Two scissors lift one fork and must reach the same height, which is set by moving the screw's bearing block lengthwise by fractions of a millimetre. The spacer for that goes between a fixed plate and the block. From the screw's axis the block's face reaches 32.5 mm to either side, 25 mm up and 26 mm down. The bore for the screw's bearing opens in this face, 43 mm wide at its mouth, and the plate has a slot 28 mm wide from the axis up. Four M8 screws pass at 25 mm to the sides and 13.5 mm up and down. The ball screw, 25 mm thick, runs through the joint and is already in place when the spacer goes in from above. The gap comes out between 0.5 and 1.5 mm. The joint carries up to 25 kN in either direction, indoors. Plan on 400 a year.

The spacer must spread 25 kN evenly and go in without taking the screw out. I make it as large as the block's face, 65 x 51 mm, and cut a slot 28 mm wide from the bottom edge up to the screw's axis, ending in a half round. It then straddles the screw as it slides down, with 1.5 mm of room on either side.

Four 9 mm holes pass the M8 screws, which also keep it in place. Between slot and holes 6.5 mm of metal remain. The area left is about 2,000 mm², of which about 1,300 bear, clear of the block's bore and the plate's slot. The tightened screws press harder than the thrust: even of class 12.9, at about 30 kN each, they add 120 kN to the 25. Together that is about 110 MPa, roughly half of the 210 MPa at which 304 yields, and the sheet does not settle.

Stainless 304 is sold as shim stock in close thicknesses and needs no coating, which would add to a fitted size. The nominal piece is 1 mm; the fitter picks between 0.5 and 1.5. It is laser-cut and then tumbled, because a burr would hold the joint open and spoil the setting.

The model, in FreeCAD:

```python
"""Thrust shim. About the screw's axis; it slides down between thrust plate and block."""

import FreeCAD as App
import Part
from FreeCAD import Vector

SIDES = (1, -1)
CLEAR = {3: 3.4, 4: 4.5, 5: 5.5, 6: 6.6, 8: 9, 10: 11}
TIP_TOP = 41
BASE_T = 5
BASE_LOW = 6
BASE_FLOOR, TIP_Z = BASE_LOW + BASE_T, (BASE_LOW + TIP_TOP) / 2
SCREW_Z = 37
SCREW_D = 25
BLOCK = (50, 65, 51)
THRUST_SHIM_T = 1  # 0.5 to 1.5 are fitted, to bring both scissors to one height
THRUST_SCREWS = [(sy * 25, sz * (SCREW_Z - TIP_Z)) for sy in SIDES for sz in SIDES]  # across and up from the screw's axis
SCREW_WAY = SCREW_D + 3


(_, width, height), foot = BLOCK, BASE_FLOOR - SCREW_Z
top = foot + height
r = SCREW_WAY / 2

# The plate's outline, with the ball screw's way down out of it
sides = Part.makePolygon([
    Vector(r, 0, 0),
    Vector(r, foot, 0),
    Vector(width / 2, foot, 0),
    Vector(width / 2, top, 0),
    Vector(-width / 2, top, 0),
    Vector(-width / 2, foot, 0),
    Vector(-r, foot, 0),
    Vector(-r, 0, 0),
])
arch = Part.Arc(Vector(-r, 0, 0), Vector(0, r, 0), Vector(r, 0, 0)).toShape()
outline = Part.Wire(sides.Edges + [arch])
shim = Part.Face(outline).extrude(Vector(0, 0, THRUST_SHIM_T))

holes = [Part.makeCylinder(CLEAR[8] / 2, THRUST_SHIM_T + 2, Vector(x, y, -1)) for x, y in THRUST_SCREWS]
shim = shim.cut(holes)

result = shim
Part.show(result)
```
